Between neck and head of a manikin sits a piece that nods on one axis and carries the head's turning spindle. Datum: the nod axis; heights go up toward the crown, mm.

Below, it runs in a fork 11.5 wide, on two bushes, and needs 0.1 play in all. Their 12 mm bodies are pressed in, 0.08 oversize; their flanges are 2 mm thick and 30 across. A 5 mm stop pin in the fork stands 19 below the axis; the head nods ±25°.

Above, a steel disc of 35 diameter is welded on with its underside at height 46. The hollow spindle is pushed up through this disc after welding. It is 26 long over all, with an 18 mm head 3 thick that stays under the disc, and a cable leaves through its bore.

Loads reach 6 N·m in any direction. One per manikin, 200 a year, indoor use.

The spindle has to get under the disc after welding, so the piece needs a window. It is cut from 8 mm S355 by laser, ground at the hinge, and zinc plated once the disc is on.

The window is 19 mm wide, for the 18 mm head, and runs from height 18 up to the disc. That gives 28 mm for a spindle of 26. The cable leaves by the same way. Two legs, each 6 mm wide and 8 thick, carry the disc. Sideways, 6 N·m on 2 × 6 × 8² / 6 = 128 mm³ gives 47 MPa.

The hinge end is a disc of 21 mm radius with a 12 mm seat for the bushes. Its faces are ground to 7.4 mm, since 11.5 less two flanges and the play leaves just that. Rolled plate isn't flat or exact enough for it. Nor is a laser exact enough for the seat: it can miss by 0.1 mm, and the bushes are only 0.08 oversize. So the seat is cut small and reamed to 12 H7.

A curved notch in the lower rim, 5.1 mm wide, takes the stop pin and ends the nod at 25° each way. As drawn, its floor lies 16.45 mm from the axis and clears the pin by only 0.05, so a laser's miss of 0.1 can make the pin rub. The floor must be cut deeper, at 16 mm from the axis, which clears the pin by 0.5 and still lies outside the flanges' radius of 15. The notch's ends stay as they are.

The model, in build123d:

```python
"""Skull pivot, drawn flat: x is the height above the nod axis, y points to the face, and z = 0 is the plate's middle."""

import math
from collections import namedtuple
from itertools import product as pairs
from build123d import *

ADD = Mode.ADD
CUT = Mode.SUBTRACT
FAR = 1200  # beyond any piece
RANGE = {"waist": (0, 30), "neck": (-20, 20), "nod": (-25, 25), "head turn": (-60, 60),
         "shoulder flexion": (-20, 160), "shoulder abduction": (5, 95), "shoulder twist": (-60, 60), "elbow": (0, 110), "wrist": (-80, 80),
         "hip flexion": (0, 90), "hip abduction": (-4, 35), "hip twist": (-40, 40), "knee": (0, 110), "ankle": (-20, 35)}
PLATE = 4
FLANGE = 2
PLAY = 0.1
Swivel = namedtuple("Swivel", "name d flats bore head head_h seat face hub stop stop_r spring nut_af nut_h length thread")
SMALL = Swivel("Small", 12, 10.5, 7, 18, 3, 15, 23, 17.5, 4, 15.5, (23, 12.2, 1, 1.3), 18, 6, 23, 14)
TONGUE = 7.4
TONGUE_R = 21
TONGUE_SEAT = 17
FORK = TONGUE + 2 * FLANGE + PLAY  # the bolt draws the cheeks in by this play
BONE_STOCK = {TONGUE: 8, FORK: 12}  # the plates whose seats are ground to these sizes
HINGE_SEAT = 12
HINGE_PIN = 5
HINGE_PIN_R = 19
YAW_X = 50


def point(place, *at):
    return (place * Pos(*at)).position


def polar(r, degrees):
    return r * math.cos(math.radians(degrees)), r * math.sin(math.radians(degrees))


def box(x=(-FAR, FAR), y=(-FAR, FAR), z=(-FAR, FAR)):
    (x0, x1), (y0, y1), (z0, z1) = sorted(x), sorted(y), sorted(z)
    return Solid.make_box(x1 - x0, y1 - y0, z1 - z0, Plane((x0, y0, z0)))


def block(x, y, z, mode=ADD, r=0, about=Axis.Z):
    """A feature: a box between the limits, its edges along one axis rounded."""
    solid = box(x, y, z)
    add(solid.fillet(r, solid.edges().filter_by(about) if about else solid.edges()) if r else solid, mode=mode)


def rod(d, start, end, mode=ADD):
    """A feature: a round boss, or with CUT a hole, from point to point."""
    along = Vector(end) - Vector(start)
    add(Solid.make_cylinder(d / 2, along.length, Plane(start, z_dir=along)), mode=mode)


def both(half):
    return -half, half


def outline(*corners, r=0):
    with BuildSketch() as sketch:
        area = sum(a[0] * b[1] - a[1] * b[0] for a, b in zip(corners, corners[1:] + corners[:1]))
        Polygon(*(corners if area > 0 else corners[::-1]), align=None)
        if r:
            fillet(sketch.vertices(), r)
    return sketch.sketch


def oblong(x, y, r=0):
    return outline((x[0], y[0]), (x[1], y[0]), (x[1], y[1]), (x[0], y[1]), r=r)


def mirrored(*half, r=0):
    """An outline that is symmetric about its x axis."""
    return outline(*half, *[(x, -y) for x, y in half[::-1] if y], r=r)


def circles(d, *places, mode=CUT):
    """A feature of a sketch: round holes, or with ADD round lobes."""
    for place in places:
        add(Face(Wire.make_circle(d / 2, Plane((*place, 0)))), mode=mode)


def arc_slot(at, r, width, start, end):
    with BuildSketch() as sketch:
        SlotArc(Edge.make_three_point_arc(*(Vector(at) + Vector(polar(r, a)) for a in (start, (start + end) / 2, end))), width)
    return sketch.sketch


def tongue_seat(at, zero, sense, joint):
    """A feature of a sketch: the seat of a hinge's bushes, and the notch whose ends stop the joint."""
    circles(HINGE_SEAT, at)
    add(arc_slot(at, HINGE_PIN_R, HINGE_PIN + PLAY, *(zero + sense * a for a in RANGE[joint])), mode=CUT)


LUG_THREAD = 12


def swivel_end(size, x, side, shank):
    """A feature of a sketch: the end at x that a keyed disc is welded to, with a window for spindle and loom."""
    wide, window = size.hub - 2, size.length + size.head_h + 2
    add(mirrored((x, wide), (x + side * (window + 4), wide), (x + side * (window + 18), shank)))
    add(oblong((x - side * 5, x + side * window), both(size.head / 2 + 0.5), 2), mode=CUT)


def bone(sketch, thickness, seats, tapped=(), half=FAR):
    """seats: the limits along x between which both faces are ground to the thickness; half: their half width."""
    with BuildPart() as part:
        extrude(sketch, BONE_STOCK[thickness] / 2, both=True)
        for x, side in pairs(seats, (-1, 1)):
            block(x, both(half), (side * thickness / 2, side * FAR), CUT)
        for place in tapped:
            rod(4, point(place, 0, 0, 1), point(place, 0, 0, -LUG_THREAD), CUT)
            rod(3.3, place.position, point(place, 0, 0, -LUG_THREAD - 2), CUT)
    return part.part


with BuildSketch() as sketch:
    Circle(TONGUE_R)
    swivel_end(SMALL, YAW_X - PLATE, -1, 10)
    tongue_seat((0, 0), 180, -1, "nod")

result = bone(sketch.sketch, TONGUE, [(-FAR, TONGUE_SEAT)])
```
